- Vertical arm that carries a gripper. Its foot travels from 650 to 2,250 mm above the floor.
- It slides in a carriage that travels sideways at a fixed height, 2,559 to 2,991 mm above the floor, and at its lowest must still stand 35 mm above it. The carriage has size 20 guide blocks in two columns 75 mm apart, at 2,660 and 2,942 mm.
- A driven pinion at 2,850 mm needs a 16 x 25 mm rack between the rails.
- In the foot sits a motor 60 mm square with a gearbox, 224 mm high together; its plug must be reachable.
- A wrist hangs from the foot on four M6 screws, 48 x 76 mm apart. An energy chain 40 mm wide ends on the left side, 400 mm above the foot, on two M4 screws 61 mm apart. The motor's cable enters there through a 25 mm hole, 290 mm above the foot. Beside the chain's end, two M4 screws 23 mm apart hold a tab on the front, 378 mm above the foot.
- A cap with a shock absorber sits on top, on four M6 screws placed like the wrist's. A stop with another is held on the back by four M6 screws, 75 x 28 mm apart, with their middle 251.5 mm above the foot. At the highest position the stop's top, 274 mm above the foot, must stay 35 mm below the carriage.
- Gripper and load: 39 kg, accelerated sideways at 2.5 m/s². A few millimetres of sway are allowed.
- Three a year; dry hall.

The length follows from the lowest position: from 650 mm to 35 mm above the carriage's 2,991 mm, so 2,376 mm.

The motor wants a hollow inside and the rails want one flat back, which points to an extruded section. For three pieces I use a stock one in 6063-T6, 95 x 90 mm. Its 62 mm bore takes the 60 mm motor, and thick corners give the screws thread. An open channel on the left holds the chain, and a rib on the back takes the rack's screws from the side.

At the lowest position the foot hangs 2,010 mm under the lower blocks. 39 kg x 2.5 m/s² is 98 N, which at the foot would bend the bare section 2 mm sideways. With the mast's own mass, and the load hanging lower, the sway is about 4 mm. That is acceptable.

Extruded faces are not straight enough for rails, so the seats of both rails and the rack are milled in one set-up. The left rail and the rack lie against shoulders. A 48 x 120 mm hatch, 275 mm above the foot, opens the way to the plug.

The part in CadQuery (millimetres):

```python
"""Mast. A stock section, bought by the metre: hollow for the wrist drive, with an open channel for the chain and a rib for the rack.
The seats of both rails and the rack are milled in one set-up; the left rail and the rack lie against shoulders.
The origin is on the wrist's axis at the mast's foot: x runs to the right, y to the back, z up. Z_TRAVEL and PLATE_Z are heights above the floor."""

import math

import cadquery as cq

Z_TRAVEL = (650, 2250)
CUTTER_R = 8.5  # hollow corners of deep milled outlines and windows
ABSORBER_PROUD = 10
STROKE = 25
STOP_GAP = ABSORBER_PROUD + STROKE
RAILS = {25: (23, 22, 6, 9), 20: (20, 17.5, 5, 8.5)}
RAIL_PITCH = 120  # every second hole of the rail
Z_RAIL = (330, 2040)
MAST_MID = -12.5
PLATE_Z = (2565, 2985)
Z_RAILS = 37.5
RACK_W = 16
RACK_START = 535
RACK_X = 5
RACK_SCREWS = [40 + 185 * k for k in range(10)]
END_T = 6
MAST_X, MAST_Y, MAST_WALL, MAST_BACK = (-60, 35), 45, 4, 8
MAST_BORE, MAST_CORNER, RIB_W, RIB_H, MAST_SKIM = 62, 14, 10, 20, 1
MAST_L = PLATE_Z[1] + END_T + STOP_GAP - Z_TRAVEL[0]
MAST_PORTS = [(x, y) for x in (-24, 24) for y in (-38, 38)]
MAST_STOP_H = 45
MAST_STOP_SCREWS = (-14, 14)
MAST_STOP_Z = PLATE_Z[0] - END_T - STOP_GAP - Z_TRAVEL[1] - MAST_STOP_H / 2
HATCH_Z = 275
HATCH = (48, 120)
COVER_SCREWS = [(y, z) for y in (-36, 36) for z in (-65, 65)]
TAB_Z = 378
TAB_SCREWS = (-48, -25)
MAST_CABLE_Z, MAST_LINK_Z = 290, 400
CHAINS = {"Y": (80, 36, 125), "X": (64, 28, 105), "Z": (40, 20, 62)}
LINK_WALL = 3.5
LINK_EAR = 7
LINK_SCREW = {"Y": 5, "X": 5, "Z": 4}
Z_CHAIN_Y = -2
PORT_D = 25
METRIC = {4: (0.7, 4.5, 7, 8), 5: (0.8, 5.5, 8.5, 10), 6: (1, 6.6, 10, 11), 8: (1.25, 9, 13, 15), 10: (1.5, 11, 16, 18)}


def drill(face, points, d, depth):
    """Holes from a face; a negative depth runs against its normal."""
    return face.pushPoints(points).circle(d / 2).extrude(depth)


def tap(face, points, m, depth):
    """A blind thread, with its core hole three pitches deeper."""
    pitch = METRIC[m][0]
    core = drill(face, points, m - pitch, depth + math.copysign(3 * pitch, depth))
    return drill(face, points, m, depth).union(core)


def rail_holes(rail):
    start, length = rail
    count = int((length - 40) // RAIL_PITCH) + 1
    return [start + (length - (count - 1) * RAIL_PITCH) / 2 + k * RAIL_PITCH for k in range(count)]


def link_ears(axis):
    reach = CHAINS[axis][0] / 2 + LINK_WALL + LINK_EAR
    return (-reach, reach)


RIB_X = (MAST_MID + RACK_X - RACK_W / 2 - RIB_W, MAST_MID + RACK_X - RACK_W / 2)
WEB_X = -MAST_BORE / 2 - MAST_WALL
RAW_BACK, RAW_RIB, RAIL_SHOULDER = MAST_Y + MAST_SKIM, RIB_X[1] + MAST_SKIM, MAST_MID - Z_RAILS + RAILS[20][0] / 2
MAST_OUTLINE = [(MAST_X[0], -MAST_Y), (MAST_X[1] - 2, -MAST_Y), (MAST_X[1], 2 - MAST_Y), (MAST_X[1], RAW_BACK), (RAW_RIB, RAW_BACK),
                (RAW_RIB, MAST_Y + RIB_H), (RIB_X[0], MAST_Y + RIB_H), (RIB_X[0], RAW_BACK), (MAST_X[0], RAW_BACK),
                (MAST_X[0], MAST_Y - MAST_BACK), (WEB_X, MAST_Y - MAST_BACK), (WEB_X, MAST_WALL - MAST_Y), (MAST_X[0], MAST_WALL - MAST_Y)]
MAST_HOLLOW = [(s * x, y) for s in (1, -1) for x, y in (
    (MAST_BORE / 2 - MAST_CORNER, MAST_WALL - MAST_Y), (MAST_BORE / 2 - MAST_CORNER, -MAST_BORE / 2), (MAST_BORE / 2, -MAST_BORE / 2),
    (MAST_BORE / 2, MAST_BORE / 2), (MAST_BORE / 2 - MAST_CORNER, MAST_BORE / 2), (MAST_BORE / 2 - MAST_CORNER, MAST_Y - MAST_BACK))[::s]]
RACK_SCREW_Y = MAST_Y + 11

foot = cq.Workplane("XY")
head = cq.Workplane("XY", origin=(0, 0, MAST_L))
front = cq.Workplane("XZ", origin=(0, -MAST_Y, 0))
back = cq.Workplane("XZ", origin=(0, MAST_Y, 0))
web = cq.Workplane("YZ", origin=(WEB_X, 0, 0))
rib = cq.Workplane("YZ", origin=(RIB_X[1], 0, 0))
right = cq.Workplane("YZ", origin=(MAST_X[1], 0, 0))

part = cq.Workplane("XY").polyline(MAST_OUTLINE).close().polyline(MAST_HOLLOW).close().extrude(MAST_L)
for x0, x1 in ((MAST_X[0], RAIL_SHOULDER), (RIB_X[1], MAST_X[1])):
    part = part.cut(cq.Workplane("XY", origin=(x0, MAST_Y, 0)).box(x1 - x0, RIB_H, MAST_L, centered=False))
for s, wall in ((-1, MAST_BACK), (1, MAST_CORNER)):
    part = part.cut(drill(back, [(MAST_MID + s * Z_RAILS, z) for z in rail_holes(Z_RAIL)], 5, wall))
    part = part.cut(drill(back, [(MAST_MID + s * Z_RAILS, MAST_STOP_Z + z) for z in MAST_STOP_SCREWS], 6, wall))
part = part.cut(drill(rib, [(RACK_SCREW_Y, RACK_START + z) for z in RACK_SCREWS], 5, -RIB_W))
part = part.cut(tap(foot, MAST_PORTS, 6, 20))
part = part.cut(tap(head, MAST_PORTS, 6, -17))
part = part.cut(drill(web, [(Z_CHAIN_Y, MAST_CABLE_Z)], PORT_D, MAST_WALL))
for ear, wall in zip(link_ears("Z"), (MAST_WALL + MAST_CORNER, MAST_WALL)):
    part = part.cut(drill(web, [(Z_CHAIN_Y + ear, MAST_LINK_Z)], LINK_SCREW["Z"], wall))
hatch = cq.Sketch().rect(*HATCH).vertices().fillet(CUTTER_R)
part = part.cut(cq.Workplane("YZ", origin=(MAST_X[1], 0, HATCH_Z)).placeSketch(hatch).extrude(-MAST_WALL))
part = part.cut(tap(right, [(y, HATCH_Z + z) for y, z in COVER_SCREWS], 4, -8))
for x, wall in zip(TAB_SCREWS, (MAST_WALL, MAST_CORNER)):
    part = part.cut(drill(front, [(x, TAB_Z)], 4, -wall))

result = part
```
